Behind the wearer's pelvis, an unpowered walking exoskeleton has a small middle frame. Two of these pieces, one in front and one behind, hold it together and carry the pivots on which the legs swing outward.

Sizes are in mm from the post's lower bolt, x sideways and z up.
- An upright 20 mm post is held by M5 bolts at (0, 0) and (0, 36).
- A level 20 mm cross tube is held by M5 bolts at (±30, −27).
- The leg pivots are M5 bolts at (±45, 3). Each clamps a sleeve between the two pieces, with a 16 mm flange against the front one and a 15 mm washer against the rear one.
- The inner faces of the two pieces stand 24 apart. On each bolt of the post and the cross tube, a washer 15 across and 2 thick fills the gap between the tube and each piece.
- Each pivot may load each piece with up to 2 kN in its own plane.
- Indoor use, low mass; 20 a year.

All the load lies in the plane of the piece, so a flat plate does the job with no bends or ribs. I cut it by laser from 3 mm 5052-H32 sheet. At a pivot, 2 kN on a 5 mm bolt in 3 mm of sheet is 133 MPa of bearing stress, below the alloy's yield of about 190.

The outline follows the bolts. It is 114 mm wide across the pivots and 85 mm high, and tapers to 24 mm at the top, where only the post needs holding. The sides stand 12 mm outside the pivot centres, which leaves 9 mm of metal beside each hole and backs the whole 16 mm flange. The corners have a 6 mm radius, so that none is sharp behind the wearer.

All six holes are 5.5 mm. The plate is symmetrical, so one piece serves front and rear.

CAD program (build123d, mm):

```python
"""Pelvis plate. One of the two cheeks that join post and cross tube and carry the abduction pivots.

Drawn flat from the post's lower bolt: x is sideways, y is the brief's z, and the thickness lies along z.
"""

from collections import namedtuple
from build123d import *

Box_section = namedtuple("Box_section", "w h wall r")
TUBE = Box_section(20, 20, 1.5, 3)  # post and cross tube
HALF = TUBE.w / 2
ANGLE = 50
SHEET = 3  # thickness of the plate
M5_HOLE = 5.5
GAP = 1
HIP_TOP = 40
PIN_FLANGE_T = 2
HIP_CHEEK = HALF + GAP + PIN_FLANGE_T
ARM_Z = HIP_TOP + HIP_CHEEK
LATERAL_Z = ARM_Z - ANGLE
ABDUCTION_X = 45
CROSS_GAP = 10
CROSS_Z = LATERAL_Z - TUBE.h - CROSS_GAP
CROSS_BOLT_X, POST_BOLTS_Z = 30, (0, 36)
PELVIS_RIM = 12
PELVIS_BOLTS = [(-CROSS_BOLT_X, CROSS_Z), (CROSS_BOLT_X, CROSS_Z), *[(0, z) for z in POST_BOLTS_Z]]
PELVIS_PIVOTS = [(ABDUCTION_X, LATERAL_Z), (-ABDUCTION_X, LATERAL_Z)]

wide, top = ABDUCTION_X + PELVIS_RIM, POST_BOLTS_Z[-1] + PELVIS_RIM
half = [(wide, CROSS_Z - HALF), (wide, LATERAL_Z + PELVIS_RIM), (PELVIS_RIM, top)]
with BuildPart() as plate:
    with BuildSketch() as outline:
        Polygon(*half, *[(-x, z) for x, z in reversed(half)], align=None)
        fillet(outline.vertices(), 6)
        with Locations(*PELVIS_BOLTS, *PELVIS_PIVOTS):
            Circle(M5_HOLE / 2, mode=Mode.SUBTRACT)
    extrude(amount=SHEET)

result = plate.part
```
